A long load arm is a thin-walled welded box. Three cross walls inside keep its section square.

- Inside of the box: 188 mm between the side plates, 309 mm from floor plate to deck plate
- Side plates are 6 mm thick, floor and deck 8 mm
- Twist in the arm when a sheet hangs off centre: up to 1.3 kN m
- Hoses and cables up to 12 mm thick run along the arm through every cross wall. They keep within 40 mm of the middle, between 70 and 200 mm above the floor; some 5 mm leads run lower, down to 50 mm, within 30 mm of the middle
- Lines are pulled in after painting and must not be cut by edges
- 360 a year

A box under twist tries to become a diamond, and a stiff frame across it prevents that. The middle of the frame does little, which is where the lines want to pass. So each wall is a 188 × 309 mm plate of 6 mm S235, as thick as the sides it is welded to, with one large upright slot.

The slot is 110 mm wide and 230 mm high. It leaves a rim of 39 mm on all four sides, so no side of the frame is the weak one. It starts 39.5 mm above the floor; at 50 mm it is already 65 mm wide, enough for the low leads. Its round ends give the frame no notches and the lines no corners. Laser cutting makes outline and slot in one pass, and the same plate serves at all three places.

The laser leaves the slot's edges sharp on both faces, and so they could cut the lines that are pulled through. Both edges are therefore rounded to 1 mm, all round the slot, before the plate is welded in, while both faces are still easy to reach.

The model, in CadQuery:

```python
"""Bulkhead, drawn flat: x runs across the arm from its middle, y upward from the machine's foot. The floor plate's upper face lies at y = 1428."""

import cadquery as cq

ARM_V = 100
ARM_SIDE_T = 6
ARM_IN = ARM_V - ARM_SIDE_T
DECK_T, DECK_Z, FLOOR_Z = 8, 1737, 1420
BULKHEAD_T = 6
BULKHEAD_SLOT = (230, 110)
BULKHEAD_EDGE = 1  # radius of the slot's edges, which would else cut the lines

inside_outline = cq.selectors.BoxSelector(
    (-ARM_IN + 1, FLOOR_Z + DECK_T + 1, -1),
    (ARM_IN - 1, DECK_Z - 1, BULKHEAD_T + 1),
)

plate = (
    cq.Workplane("XY", origin=(0, (FLOOR_Z + DECK_T + DECK_Z) / 2, 0))
    .box(2 * ARM_IN, DECK_Z - FLOOR_Z - DECK_T, BULKHEAD_T, centered=(True, True, False))
    .faces(">Z")
    .workplane()
    .slot2D(*BULKHEAD_SLOT, angle=90)
    .cutThruAll()
    .faces("|Z")
    .edges(inside_outline)
    .fillet(BULKHEAD_EDGE)  # the slot's, on both faces
)

result = plate
```
